In a pneumatic gripper, air at up to 7 bar has to cross from one end plate to the other, and two of these tubes carry it. The inner faces of the end plates stand 394 mm apart, and each has a socket 10 mm across and 6 mm deep, with a 0.5 mm chamfer at its mouth, that leads into a 6 mm drilling. On the way the tube passes a 10.5 mm hole in a fixed plate and 11.5 mm holes in two jaws, which slide along it without touching. The joints must seal, and must go together as the end plates are pushed on. Casting dust settles on the tube. Yearly need: 80.

A tube that pushes into its sockets suits end plates that are pushed on, so each end carries an O-ring and no thread. The material is stainless tube, 10 mm outside and 6 mm inside, which needs no coating under dust and matches the 6 mm drillings.

Only the ends are turned. A spigot 9.94 mm across and 8 mm long enters the 10 mm socket, with a 0.5 mm chamfer to lead it. The groove, 2 mm wide and 2 mm from the end, has a 7.6 mm root. A 1.5 mm cord in that 1.2 mm gap is squeezed by 20%, and 0.8 mm of wall remains under it.

The length is 405.4 mm. That leaves 0.3 mm free at each end, so the tube never holds the end plates apart. The jaws clear it by 0.75 mm all round.

The model, in build123d:

```python
"""Cross tube."""

from build123d import *

LEAD = 0.5
END_X = 197
CROSS_D = 10
CROSS_BORE = 6
CROSS_SOCKET = 6
CROSS_END_D, CROSS_END_L = 9.94, 8  # spigot
CROSS_GROOVE = 7.6, 2, 2  # root, distance from the end, width
CROSS_L = 2 * (END_X + CROSS_SOCKET - 0.3)
UP = (Align.CENTER, Align.CENTER, Align.MIN)


def grooved(root, outer, start, width):
    """A groove round the z axis."""
    with Locations((0, 0, start)):
        add(Solid.make_cylinder(outer / 2 + 1, width) - Solid.make_cylinder(root / 2, width), mode=Mode.SUBTRACT)


root, at, width = CROSS_GROOVE
with BuildPart() as tube:
    Cylinder(CROSS_END_D / 2, CROSS_L / 2, align=UP)
    chamfer(tube.edges().sort_by(Axis.Z)[-1], LEAD)
    Cylinder(CROSS_D / 2, CROSS_L / 2 - CROSS_END_L, align=UP)
    grooved(root, CROSS_D, CROSS_L / 2 - at - width, width)
    mirror(about=Plane.XY)
    Cylinder(CROSS_BORE / 2, CROSS_L, mode=Mode.SUBTRACT)

result = tube.part
```
